- Transmits a solenoid plunger's push to the host, and limits the outward travel to 10.3 mm. Datum: frame's rear face, closed state; forward is positive.
- Pushing end: at least 7 out of the rear face at rest, so over 17.3 closed.
- Pole piece: guides the rod in a 1.9 bore from 6.8 to 17.0. Behind it is a pocket of 3.2 with a 120° conical floor, whose 2.8 circle lies at 6.5. The rod is fitted from the rear, through this bore.
- Plunger: seat of 1.8 H9 from 17.2, 6.5 deep, permanent joint, insertion 6 to a gauge. A loose washer with a 2.0 hole lies between pole and plunger; the rod passes through it.
- The rod crosses the magnetic working gap and must not bridge it.
- Loads: 18 N thrust; 100 N pulling it forward against the stop. No side load.

A rod across the gap has to be non-magnetic, yet hard enough to be pressed in and to stop a hand pull. Hard-drawn 316 wire stays non-magnetic and can be headed.

It is 1.8 in diameter and 41.9 long, and stands 18.7 out when closed, 8.4 at rest. With 25.5 mm free behind its guide it would buckle at about 350 N, far above 18 N.

The outward stop is a collar upset from the wire, 2.8 across and 0.8 long, with a 120° front that matches the seat. Its rim stands 14.9 from the pushing tip, which gives the 10.3 travel. At 100 N the rod sees 40 MPa.

At the plunger's end, 2.5 mm of plain wire lines the rod up before 3 mm of knurl bites. The knurl is 1.86 over its crests: tight in the seat, but free through the 1.9 bore. Both ends are chamfered by 0.2.

The part in build123d (millimetres):

```python
"""Push rod. Hard-drawn 316, which stays non-magnetic, so that it doesn't bridge the working gap."""

import math
from build123d import *

SHOULDER_X = 7.5                # of the pole piece
NOSE_LENGTH = 9.5               # of the pole piece, from its shoulder to its front end; the plunger's hollow is as deep
WASHER_THICKNESS = 0.2
MOUTH_X = SHOULDER_X + WASHER_THICKNESS         # rear face of the plunger, closed
ROD_D = 1.8                     # for thrust only: 15 N sideways at its tip is its limit
ROD_OUT = 18.7                  # beyond the rear face, closed
ROD_SEAT = 6                    # pressed into the plunger, to a gauge that sets the travel
ROD_PILOT = 2.5                 # plain end that lines the rod up before the knurl bites
ROD_KNURL = 3                   # long
KNURL_D = ROD_D + 0.06          # rolled up from the wire, over its crests
ROD_LENGTH = ROD_OUT + MOUTH_X + NOSE_LENGTH + ROD_SEAT
ROD_CHAMFER = 0.2
COLLAR_D = 2.8                  # upset on the rod: the outward stop, steel on steel
COLLAR_LENGTH = 0.8
COLLAR_X = -3.8                 # front of its rim, closed
STOP_ANGLE = 120                # included, on the collar and its seat in the pole piece
STOP_SLOPE = 1 / math.tan(math.radians(STOP_ANGLE / 2))


def rod_outline():
    """(x, radius) from the tip that pushes, over the collar, to the end in the plunger."""
    r, rim = ROD_D / 2, ROD_OUT + COLLAR_X
    collar = [(rim - COLLAR_LENGTH, r), (rim - COLLAR_LENGTH, COLLAR_D / 2), (rim, COLLAR_D / 2), (rim + (COLLAR_D / 2 - r) * STOP_SLOPE, r)]
    return [(0, 0), (0, r - ROD_CHAMFER), (ROD_CHAMFER, r), *collar, (ROD_LENGTH - ROD_CHAMFER, r), (ROD_LENGTH, r - ROD_CHAMFER), (ROD_LENGTH, 0)]


with BuildPart() as rod:
    with BuildSketch():
        Polygon(*rod_outline(), align=None)
        # straight knurl, drawn as a plain band over its crests
        with Locations((ROD_LENGTH - ROD_PILOT, 0)):
            Rectangle(ROD_KNURL, KNURL_D / 2, align=(Align.MAX, Align.MIN))
    revolve(axis=Axis.X)

result = rod.part
```
